The electrics' bay of our trailer is closed by a screwed deck on a foam gasket. Along each side wall the deck needs a ledge to sit on.

Datum: the wall's face is x = 0, with x inboard; the ledge's top is z = 0; y = 0 is the middle of the run. The bay's end walls stand at y -277 and +281; in the corners by the ledge their sheet stops 4 below the ledge's top and 4 short of the side wall. The wall has holes for 4.8 mm rivets 18 below the top, at y -265, -85, 85 and 265. The deck's M5 screws come down at x 18, y -235, 0 and 235, and can't be reached from below. The gasket lies between x 4 and x 10. A suspension plate on the same wall has its upper edge 30 below the top, from y -191 to -63. The load is the gasket's squeeze and a hand leaning on the deck. Damp air. 60 a year, for left and right.

An angle is enough here: one leg is riveted to the wall, the other carries gasket and deck. I fold it from laser-cut 2 mm 5052-H32.

The top leg is 30 wide. It holds the gasket near the wall and the screws 18 in, with 12 mm left beyond their centres. The screws' holes are 6.4 mm, for M5 clinch nuts pressed in from below, because no spanner gets there once the deck is on.

The wall leg is only 28 deep. The suspension plate begins 30 below the top, so this leaves 2 mm between them.

The rail is 554 long, which fits between the end walls with 4 mm over, all of it at the rear. The front end comes level with the end wall's face, but doesn't touch: that wall's sheet stops 2 mm short of both legs. Both rows of holes are symmetrical about the middle, so the same rail, turned end for end, serves the opposite wall.

The model, in CadQuery:

```python
"""Deck rail."""

import cadquery as cq

HALF, WALL, SKIN, FLANGE, RIVET_IN = 500, 80, 2, 30, 18
BAY = HALF - WALL
WALL_FRONT = -150
NOTCH_FRONT = 410
RIVET_HOLE = 5.1
DECK_RAIL_REAR = NOTCH_FRONT - 6
DECK_RAIL_MID = (WALL_FRONT + DECK_RAIL_REAR) / 2
RAIL_SCREWS = [(s * (BAY - RIVET_IN), DECK_RAIL_MID + y) for s in (1, -1) for y in (-235, 0, 235)]
DECK_RAIL_YS = [DECK_RAIL_MID + y for y in (-265, -85, 85, 265)]


def make_deck_rail():
    # Its outer corner lies on the y axis. Here x runs toward the wall, so inboard is -x
    section = [
        (0, -FLANGE + 2),
        (0, 0),
        (-FLANGE, 0),
        (-FLANGE, -SKIN),
        (-SKIN, -SKIN),
        (-SKIN, -FLANGE + 2),
    ]
    return (
        cq.Workplane("XZ")
        .polyline(section)
        .close()
        .extrude((DECK_RAIL_REAR - WALL_FRONT) / 2, both=True)
        .edges(cq.selectors.NearestToPointSelector((0, 0, 0)))
        .fillet(2 * SKIN)
        .edges(cq.selectors.NearestToPointSelector((-SKIN, 0, -SKIN)))
        .fillet(SKIN)
        .copyWorkplane(cq.Workplane("YZ"))
        .pushPoints([(y - DECK_RAIL_MID, -RIVET_IN) for y in DECK_RAIL_YS])
        .hole(RIVET_HOLE)
        .copyWorkplane(cq.Workplane("XY"))
        .pushPoints([(-RIVET_IN, y - DECK_RAIL_MID) for _, y in RAIL_SCREWS[:3]])
        .hole(6.4)
    )


result = make_deck_rail()
```
